Technicians isolate and rescue a mobile robot at a small control panel behind a window in its side cover. Datum: the panel's front face and the floor plate it stands on. The cover's inside is 33.5 in front, and its window, 176 x 44, is centred 138 up. Two M5 threads in the plate lie 18 in front of the face, 120 apart, evenly about the window's middle. Along the face from the window's middle, rearward positive, come a breaker at 56, with a 32 x 37 bezel and M3 at 52.4 x 19, and 22 mm controls at 4, −32 and −68. A drive wheel turns 112 forward of the middle, and fingers coming through the window must not reach it. A charging plug may be tugged with 100 N. The cover's top is 171.5 above the plate. The yearly need is 150.

A bent plate gives face, foot and finger guard in one piece, so this is 3 mm S235, laser cut and bent, then painted. The face is 188 long, a little more than the window, and 168 high, just under the cover's top.

The threads lie in front, so the foot turns outward, 29 wide, and its two screws stay in reach once the cover is off. A tug of 100 N at 138 up bends the foot's corner with 13.8 N m. On 188 x 3² / 6 = 282 mm³ that is 49 MPa.

At the forward end a wing bends outward by the same 29. It stands 12 mm short of the wheel and 4.5 from the cover, so a hand in the window meets sheet and not tread. It starts 12 above the plate, clear of the foot's bend.

The controls get 22.3 holes, the breaker an opening of 32.6 x 37.6 and four 3.4 holes.

The model, in CadQuery:

```python
"""Service panel. Carries the main breaker, the inlet for a hand-held charger, and the key and selector that free the brakes. Its wing keeps fingers from the drive wheel.
Drawn with x outward from the front face, y up from the floor plate and z forward from the window's middle."""

import cadquery as cq

CLEAR = {2.5: 2.9, 3: 3.4, 4: 4.5, 5: 5.5, 6: 6.6, 8: 9, 10: 11}  # ISO 273 medium
PLATE_Z, PLATE_T = 24, 8
FLOOR_Z = PLATE_Z + PLATE_T
STOP_HOLE = 22.3
SERVICE_Z = 170
SERVICE_PANEL, SERVICE_T, SERVICE_HOLES = (188, 168, 29), 3, (18, 120)  # length, height, and reach of foot and wing; holes from the face, and apart
WING_START = 12  # above the floor plate
BREAKER_ALONG, INLET_ALONG, RELEASE_ALONG, SELECTOR_ALONG = 56, 4, -32, -68
BREAKER_BEZEL = (32, 37)
BREAKER_SCREWS = (52.4, 19)


def strip(plane, reach, low, high, t):
    """The section of a bent sheet: a leg along x from the outer face at y = low, and one up to high with its face on x = 0."""
    return (
        cq.Workplane(plane)
        .moveTo(reach, low)
        .lineTo(t, low)
        .tangentArcPoint((-t, low + 2 * t), relative=False)
        .lineTo(-t, high)
        .lineTo(0, high)
        .lineTo(0, low + 2 * t)
        .tangentArcPoint((t, low + t), relative=False)
        .lineTo(reach, low + t)
        .close()
    )


def angle_face(z):
    """The face of such an angle, at that height above the ground."""
    return cq.Plane(origin=(0, z - FLOOR_Z, 0), xDir=(0, 0, -1), normal=(1, 0, 0))


SERVICE_PORTS = [(INLET_ALONG, 0), (RELEASE_ALONG, 0), (SELECTOR_ALONG, 0)]


def crown(y):
    """The face of a bent section that looks up at height y; its own y runs against the section's z."""
    return cq.Plane(origin=(0, y, 0), xDir=(1, 0, 0), normal=(0, 1, 0))


(length, height, reach), t, face = SERVICE_PANEL, SERVICE_T, angle_face(SERVICE_Z)
foot = strip(cq.Plane.XY(), reach, 0, height, t).extrude(length / 2, both=True)
wing = strip(crown(WING_START), reach, -length / 2 - 2 * t, 0, t).extrude(height - WING_START)
bezel = cq.Sketch().rect(BREAKER_BEZEL[0] + 0.6, BREAKER_BEZEL[1] + 0.6).vertices().fillet(1.5)

panel = (
    foot.union(wing)
    .copyWorkplane(cq.Workplane(crown(t)))
    .pushPoints([(SERVICE_HOLES[0], side * SERVICE_HOLES[1] / 2) for side in (-1, 1)])
    .hole(CLEAR[5], t)
)
panel = panel.copyWorkplane(cq.Workplane(face)).pushPoints(SERVICE_PORTS).hole(STOP_HOLE, t)
panel = (
    panel.copyWorkplane(cq.Workplane(face))
    .center(BREAKER_ALONG, 0)
    .placeSketch(bezel)
    .cutBlind(-t)
)
panel = (
    panel.copyWorkplane(cq.Workplane(face))
    .center(BREAKER_ALONG, 0)
    .rarray(*BREAKER_SCREWS, 2, 2)
    .hole(CLEAR[3], t)
)

result = panel
```
